The transport wheels of a 120 kg lifter sit on a post that turns between a stowed and a working position. Two brackets, one above the other, hold the post on the frame. The upper one also locks it.

From the post's centre:

- The post is a tube of 33.7 mm and turns by hand.
- The frame is a flat plate whose face is 57.8 mm away. Its rear edge lies 20 mm behind the centre; keep welds 6 mm off it.
- An 8 mm locking pin comes down on a radius of 42 mm, straight behind the centre when stowed and 30° nearer the frame when working. It reaches 7.3 mm into the upper bracket.
- An M8 screw stands 34 mm from the centre, toward the frame. Its head limits the turn.
- The wheels twist the post with up to 65 N m, and can push it at the frame with the lifter's whole weight.
- Painted, outdoor gear. 300 a year.

Both brackets are the same plate, though only the upper one uses its pin and screw holes. That saves a second part and any mix-up at the welding bench.

S355, 9.53 mm thick, is laser-cut. The post's hole is 34.7 mm, which leaves room for paint and still turns by hand, with about 9.6 mm of plate round it.

The pin holes are drilled to 8.5 mm. The twist puts 65 / 0.042 = 1.55 kN on the pin, and, over the 7.3 mm that the pin reaches in, 1,550 / (8 x 7.3) = 27 MPa on the hole's wall. The M8 hole is tapped right through.

The lifter's weight, 1.18 kN, presses the post toward the frame, so it loads the plate in its own plane. The root is 41 mm long and stops 6 mm short of the frame's rear edge. The outline runs tangent round post and pin holes.

The part in build123d (millimetres):

```python
"""Post lug. The swivel pin drops into one hole with the wheels stowed, into the other with them square."""

from collections import namedtuple
from math import acos, atan2, cos, hypot, radians, sin
from build123d import *

PLATE = 12.7
LUG_PLATE = 9.53
THREADS = {"M3": (3, 0.5, 2.5), "M4": (4, 0.7, 3.3), "M5": (5, 0.8, 4.2), "M6": (6, 1, 5), "M8": (8, 1.25, 6.8), "M10": (10, 1.5, 8.5),
           "M10x1": (10, 1, 9), "M16x1.5": (16, 1.5, 14.5), "M22x1.5": (22, 1.5, 20.5), "M24x1.5": (24, 1.5, 22.5), "M52x1.5": (52, 1.5, 50.5),
           "G1/4": (13.157, 1.337, 11.8), "G3/8": (16.662, 1.337, 15.5)}
FRAME_GAP = 503  # between the uprights
FRAME_OUT = FRAME_GAP / 2 + PLATE
UPRIGHT_BACK = 48
WELD_LAND = 6
POST_X, POST_Y, POST_D = 322, 28, 33.7
SWIVEL = 30
POST_LUG_R = 27
SWIVEL_SCREW_R = 34
SWIVEL_PIN_D = 8
SWIVEL_PIN_R = 42
ON_BASE = (Align.CENTER, Align.CENTER, Align.MIN)


def polar(r, angle):
    return r * cos(radians(angle)), r * sin(radians(angle))


def outline(points, plane=Plane.XY):
    """A polygon; a third number rounds that corner."""
    with BuildSketch(plane) as sketch:
        Polygon(*[p[:2] for p in points], align=None)
        for x, y, *r in points:
            if r:
                fillet(sketch.vertices().sort_by_distance((x, y, 0))[0], r[0])
    return sketch.sketch


def belt(discs, plane=Plane.XY):
    """The taut outline round discs (x, y, r), listed anticlockwise."""
    pairs = list(zip(discs, discs[1:] + discs[:1]))
    normals = [atan2(b[1] - a[1], b[0] - a[0]) - acos((a[2] - b[2]) / hypot(b[0] - a[0], b[1] - a[1])) for a, b in pairs]
    rim = lambda disc, angle: (disc[0] + disc[2] * cos(angle), disc[1] + disc[2] * sin(angle))
    with BuildSketch(plane) as sketch:
        with BuildLine():
            for (a, b), here, after in zip(pairs, normals, normals[1:] + normals[:1]):
                run = Line(rim(a, here), rim(b, here))
                TangentArc(run @ 1, rim(b, after), tangent=run % 1)
        make_face()
    return sketch.sketch


def rod(d, z0, z1, centre=(0, 0), plane=Plane.XY, mode=Mode.ADD):
    with Locations(plane.location * Pos(*centre, z0)):
        Cylinder(d / 2, z1 - z0, align=ON_BASE, mode=mode)


def bore(d, z0, z1, centre=(0, 0), plane=Plane.XY):
    rod(d, z0, z1, centre, plane, Mode.SUBTRACT)


Drilled = namedtuple("Drilled", "at way d depth thread thread_depth sink flat", defaults=(None, 0, 0, False))
NEG_Z = (0, 0, -1)


def tapped(mouth, way, thread, thread_depth, depth=None):
    """With no depth of its own the hole goes through a wall that is thread_depth thick."""
    _, pitch, drill = THREADS[thread]
    return Drilled(mouth, way, drill, depth, thread, thread_depth) if depth else Drilled(mouth, way, drill, thread_depth + 3.5 * pitch, thread, thread_depth + 2 * pitch)


def drill(holes):
    for hole in holes:
        plane = Plane(hole.at, z_dir=hole.way)
        bore(hole.d, -0.5, hole.depth, plane=plane)
        if not hole.flat:
            with Locations(plane.location * Pos(0, 0, hole.depth)):
                Cone(hole.d / 2, 0, 0.3 * hole.d, align=ON_BASE, mode=Mode.SUBTRACT)
        if hole.thread:
            bore(THREADS[hole.thread][0], -0.5, hole.thread_depth, plane=plane)
        if hole.sink:
            with Locations(plane):
                Cone(hole.sink / 2, 0, hole.sink / 2, align=ON_BASE, mode=Mode.SUBTRACT)


SWIVEL_CATCHES = [polar(SWIVEL_PIN_R, 90 + angle) for angle in (0, SWIVEL)]
POST_LUG_HOLES = [tapped((-SWIVEL_SCREW_R, 0, LUG_PLATE), NEG_Z, "M8", LUG_PLATE), *[Drilled((*catch, LUG_PLATE), NEG_Z, SWIVEL_PIN_D + 0.5, LUG_PLATE + 1) for catch in SWIVEL_CATCHES]]

root = FRAME_OUT - POST_X
with BuildPart() as part:
    with BuildSketch():
        add(belt([(0, 0, POST_LUG_R), *[(*catch, 13) for catch in SWIVEL_CATCHES]]))
        add(outline([(root, -POST_LUG_R), (0, -POST_LUG_R), (0, UPRIGHT_BACK - WELD_LAND - POST_Y), (root, UPRIGHT_BACK - WELD_LAND - POST_Y)]))
        Circle(POST_D / 2 + 0.5, mode=Mode.SUBTRACT)
    extrude(amount=LUG_PLATE)
    drill(POST_LUG_HOLES)

result = part.part
```
